By this shaft the operator feeds a drilling head: three hand levers turn it, and it drives a rack by 66 mm a turn. Measure x along its axis from the rack's middle.

The rack has module 1.5 and 20° flanks, is 15 mm wide, and its datum line lies 10.95 mm from the axis. With guide friction it pushes back with up to 3.7 kN. The frame's outer faces stand at x ±52. Flush with them are two plain bushes: 25 mm bore and 25 long on the right, 18 and 18 on the left. The shaft goes in from the right, with bushes and rack in place, and a 5 mm washer with an M6 screw retains it on the left.

The levers, 12 mm thick with M10 x 1 ends 11 mm long, stand 120° apart and lean 23° outward. Their axes meet at x 64.5, and their shoulders seat 15.3 mm from there. Outdoor use; 2,000 a year.

A feed of 66 mm a turn at module 1.5 takes 66 / (π x 1.5) = 14 teeth. The rack's distance sets a profile shift of 0.3, which also avoids undercut.

The sizes follow from fitting it from one side. The teeth are 24.9 mm across their tips and pass through the 25 mm bush. Their root is 18.15 mm, just over the 17.96 mm of the small journal, so the hob runs out freely. The teeth are 17 mm wide and overlap the rack by 1 mm on each side.

At 3.7 kN the root stress is about 3,700 / (15 x 1.5) x 2.75 = 450 MPa. That calls for 42CrMo4, with hardened teeth.

The hub is turned in one with the shaft, so no joint has to carry the levers' torque. Its 36 mm shoulder and the washer each stand 0.1 mm off the frame, which gives 0.2 mm of end play. Spot faces of 13 mm seat the levers' shoulders on the tapering hub. The outside is chromed against the weather.

CAD program (CadQuery, mm):

```python
"""Feed shaft."""

import math
import cadquery as cq

PITCH = {3: 0.5, 4: 0.7, 5: 0.8, 6: 1, 8: 1.25, 10: 1.5}  # ISO 261 coarse
RUN = 0.04  # off a shaft that runs or slides
RELIEF_R, RELIEF_W = 0.5, 2  # the groove at a ground shoulder, as deep as its radius
THROAT_X = 28
FEED_BOSS_X = 52
FEED_MODULE, FEED_TEETH, FEED_SHIFT, FEED_FACE = 1.5, 14, 0.3, 17
HUB_BUSH, END_BUSH = (25, 32, 25), (18, 24, 18)  # ISO 2795
HUB_D, HUB_END_D, HUB_SEAT, HUB_END = 36, 27, FEED_BOSS_X + 0.1, 79
LEVER_ROOT = 64.5
LEVER_TILT = 23
LEVER_D = 12
LEVER_SEAT = 15.3
LEVER_THREAD = 11
LEVER_RUN_OUT = 1
LEVER_PITCH, LEVER_TAPPED, LEVER_DRILLED = 1, LEVER_THREAD + 1, LEVER_THREAD + 2.6  # a fine M10 in the hub, for its stronger core
END_THREAD = 13
BACKLASH = 0.06  # off each tooth


def tapped(d, plane, depth):
    """A blind thread, its tap drill three pitches deeper."""
    thread = cq.Workplane(plane).circle(d / 2).extrude(depth)
    drill = cq.Workplane(plane).circle((d - PITCH[d]) / 2).extrude(depth + 3 * PITCH[d])
    return thread.union(drill)


def teeth(module, count, shift, z, width):
    """Hobbed involute teeth of 20 degrees, one of them on +x."""
    pressure, pitch = math.radians(20), module * count / 2
    slope = math.tan(pressure)
    base, root, tip = pitch * math.cos(pressure), pitch - (1.25 - shift) * module, pitch + (1 + shift) * module
    half = (math.pi / 2 + 2 * shift * slope) / count - BACKLASH / 2 / pitch
    foot, run_out = half + (pitch - root) * slope / pitch, (pitch - root) / slope
    form = math.hypot(root, run_out)
    flank = [(math.hypot(root, t), foot + t / pitch - math.atan(t / root)) for t in (0, 0.35 * run_out, 0.7 * run_out)]
    for r in (form + (tip - form) * k / 4 for k in range(5)):
        roll = math.acos(base / r)
        flank.append((r, half + slope - pressure - math.tan(roll) + roll))
    step = 2 * math.pi / count
    polar = lambda r, angle: (r * math.cos(angle), r * math.sin(angle))
    rim = cq.Workplane("XY", origin=(0, 0, z)).moveTo(*polar(root, -foot))
    for middle in (k * step for k in range(count)):
        rising, falling = ([polar(r, middle + side * a) for r, a in flank] for side in (-1, 1))
        rim = (
            rim.spline(rising[1:], includeCurrent=True)
            .threePointArc(polar(tip, middle), falling[-1])
            .spline(falling[-2::-1], includeCurrent=True)
            .threePointArc(polar(root, middle + step / 2), polar(root, middle + step - foot))
        )
    return rim.close().extrude(width)


def lever_planes():
    """On the feed shaft, whose axis is z: where each lever seats, facing outward."""
    tilt = math.radians(LEVER_TILT)
    ways = [
        cq.Vector(math.cos(tilt) * math.cos(angle), math.cos(tilt) * math.sin(angle), math.sin(tilt))
        for angle in (math.radians(a) for a in (0, 120, 240))
    ]
    return [cq.Plane(cq.Vector(0, 0, LEVER_ROOT) + way * LEVER_SEAT, normal=way) for way in ways]


small, large = (END_BUSH[0] - RUN) / 2, (HUB_BUSH[0] - RUN) / 2  # radii

# From the shaft's small end to the hub
shaft = (
    cq.Workplane("XZ")
    .moveTo(0, -HUB_SEAT)
    .lineTo(small - 0.5, -HUB_SEAT)
    .lineTo(small, 0.5 - HUB_SEAT)
    .lineTo(small, THROAT_X - 6)
    .lineTo(large, THROAT_X - 2)
    .lineTo(large, HUB_SEAT - RELIEF_W)
    .lineTo(large - RELIEF_R, HUB_SEAT - RELIEF_R - 0.2)
    .lineTo(large - RELIEF_R, HUB_SEAT - RELIEF_R)
    .tangentArcPoint((RELIEF_R, RELIEF_R))
    .lineTo(HUB_D / 2, HUB_SEAT)
    .lineTo(HUB_D / 2, HUB_SEAT + 5)
    .lineTo(HUB_END_D / 2, HUB_END)
    .lineTo(0, HUB_END)
    .close()
    .revolve(360, (0, 0, 0), (0, 1, 0))
    .faces(">Z")
    .edges()
    .fillet(2)
)

shaft = shaft.union(teeth(FEED_MODULE, FEED_TEETH, FEED_SHIFT, -FEED_FACE / 2, FEED_FACE))
shaft = shaft.cut(tapped(6, cq.Plane.XY(origin=(0, 0, -HUB_SEAT)), END_THREAD))

for seat in lever_planes():
    shaft = shaft.cut(cq.Workplane(seat).circle((LEVER_D + 1) / 2).extrude(6))
    for d, depth in ((10.2, LEVER_RUN_OUT), (10, LEVER_TAPPED), (10 - LEVER_PITCH, LEVER_DRILLED)):
        shaft = shaft.cut(cq.Workplane(seat).circle(d / 2).extrude(-depth))

result = shaft
```
